The surgeon closes a robot's jaws by pinching two hinged paddles on a hand grip. Both are alike; design one.

Datum: grip axis z, x outward.
- Hinge: 3 mm pin along y at x = 9.5, z = −24, in a slot 8.5 mm wide.
- Swing: 11° outward from shut.
- Grip: stem ø12 above the hinge, foot ø18 from z = −40 to −28. Both may serve as stops.
- Return spring: 7.2 mm outside, 0.5 mm wire, from x = 3 at z = −8. It gives 2.1 N at 8.4 mm length and 0.5 N more per millimetre.
- Magnet: ø6 by 3, facing a sensor on the axis at z = 15.
- Feel: 0.8 to 1.6 N at the fingertip.
- Skin contact, disinfectant, thousands of pinches.
- 160 a year.

The fingertip belongs over the magnet, so the pad sits 39 mm up from the hinge. The spring acts 16 mm up. Open, the finger feels 2.1 × 16 / 39 = 0.9 N. Shut, the spring is about 3 mm shorter and the finger feels 1.5 N.

The paddle is one small PA12 print, painted: an 8 mm wide blade, 2.8 thick, with a round pad of 13 mm. The magnet is glued into a 3 mm deep pocket, flush with the pad's inner face. When shut, that face lies on the stem, so a hard pinch goes straight into the grip and doesn't bend the blade.

Below the hinge a 9 mm tail meets the foot and stops the paddle at 11°. A short tapered spigot enters the spring's end coil, and a collar behind it takes the thrust. The hinge hole is 3.3 mm, so it turns freely on the pin.

The model, in build123d:

```python
"""Paddle."""

from types import SimpleNamespace as Sizes
from build123d import *

XP = (1, 0, 0)
YP = (0, 1, 0)
UP = (0, 0, 1)
CUT = Mode.SUBTRACT


def both(v, middle=0):
    return middle - v, middle + v


def spot(frame, point=(0, 0, 0)):
    return tuple((frame * Pos(*point)).position)


def heading(frame, way):
    return tuple(Vector(spot(frame, way)) - frame.position)


DISC_FLANGE = (490.4, 494.4)
DISC_SPRING = Sizes(wire=0.5, outer=7.2, coils=3.5, free=12.5, seat=482)  # the return spring: DISC_FLANGE[0] less seat is its length with the paddle open, 8.4, where it gives 2.1 N
PADDLE, PINCH = Sizes(x=9.5, z=-24, length=39, spring=-8, seat=3), 11  # a finger paddle's hinge, its arm to the magnet, where its spring lies, and its swing


def slab(outline, z0, z1, r=0, plane=Plane.XY, mode=Mode.ADD):
    """Extrudes an outline from z0 to z1. A corner's third number is its radius; r serves the others."""
    with BuildSketch(plane.offset(z0)) as sketch:
        Polygon(*[p[:2] for p in outline], align=None)
        for x, y, radius in [(*p, r)[:3] for p in outline]:
            if radius:
                fillet(sketch.vertices().sort_by_distance((x, y, 0))[0], radius)
    return extrude(sketch.sketch, amount=z1 - z0, dir=plane.z_dir, mode=mode)


def corners(xs, ys):
    return [(xs[0], ys[0]), (xs[1], ys[0]), (xs[1], ys[1]), (xs[0], ys[1])]


SIDE, FRONT = Plane.YZ, Plane.XZ  # outlines in (y, z) along x, and in (x, z) along -y


def block(xs, ys, zs, r=0, along="z", mode=Mode.ADD):
    """A box whose edges along one axis are rounded."""
    if along == "x":
        return slab(corners(ys, zs), *xs, r, SIDE, mode)
    if along == "y":
        return slab(corners(xs, zs), -ys[1], -ys[0], r, FRONT, mode)
    return slab(corners(xs, ys), *zs, r, mode=mode)


def rod(d, start, end, at=(0, 0, 0), way=UP, mode=Mode.ADD):
    """A cylinder from start to end along way, at one point or at each of a list."""
    points = at if isinstance(at, list) else [at]
    return add([Solid.make_cylinder(d / 2, abs(end - start), Plane(origin=Vector(*p) + Vector(way) * min(start, end), z_dir=way)) for p in points], mode=mode)


def bore(d, start, end, at=(0, 0, 0), way=UP):
    return rod(d, start, end, at, way, CUT)


def turned(profile, at=Location(), mode=Mode.ADD):
    """Revolves a profile of (diameter, z) or (diameter, z, corner radius) about z."""
    with BuildSketch(Plane.XZ) as sketch:
        Polygon(*[(p[0] / 2, p[1]) for p in profile], align=None)
        for d, z, radius in [p for p in profile if len(p) > 2]:
            fillet(sketch.vertices().sort_by_distance((d / 2, z, 0))[0], radius)
    return revolve(at * sketch.sketch, Axis.Z.located(at), mode=mode)


ALONG_X = Rot(0, 90, 0)  # lays z along x

hinge, shut = (PADDLE.x, 0, PADDLE.z), 6 - PADDLE.x
blade, seat = Pos(*hinge) * Rot(0, PINCH, 0), PADDLE.seat + DISC_FLANGE[0] - DISC_SPRING.seat
pad = spot(blade, (0, 0, PADDLE.length)), heading(blade, XP)
with BuildPart() as paddle:  # open, its tail rests on the grip's foot; shut, its pad lies on the stem
    rod(6.8, -4, 4, hinge, YP)
    slab(corners((-0.5, 2.3), (0, PADDLE.length)), -4, 4, plane=Plane(blade * FRONT.location))
    block((9, 11.5), both(4), (PADDLE.z - 9, PADDLE.z))
    rod(13, shut, 2.6, *pad)
    turned([(0, seat - 1.5), (5, seat - 1.5), (5.6, seat), (7.6, seat), (7.6, seat + 2), (0, seat + 2)], Pos(0, 0, PADDLE.spring) * ALONG_X)
    bore(6.1, shut, shut + 3, *pad)
    bore(3.3, -4, 4, hinge, YP)

result = paddle.part
```
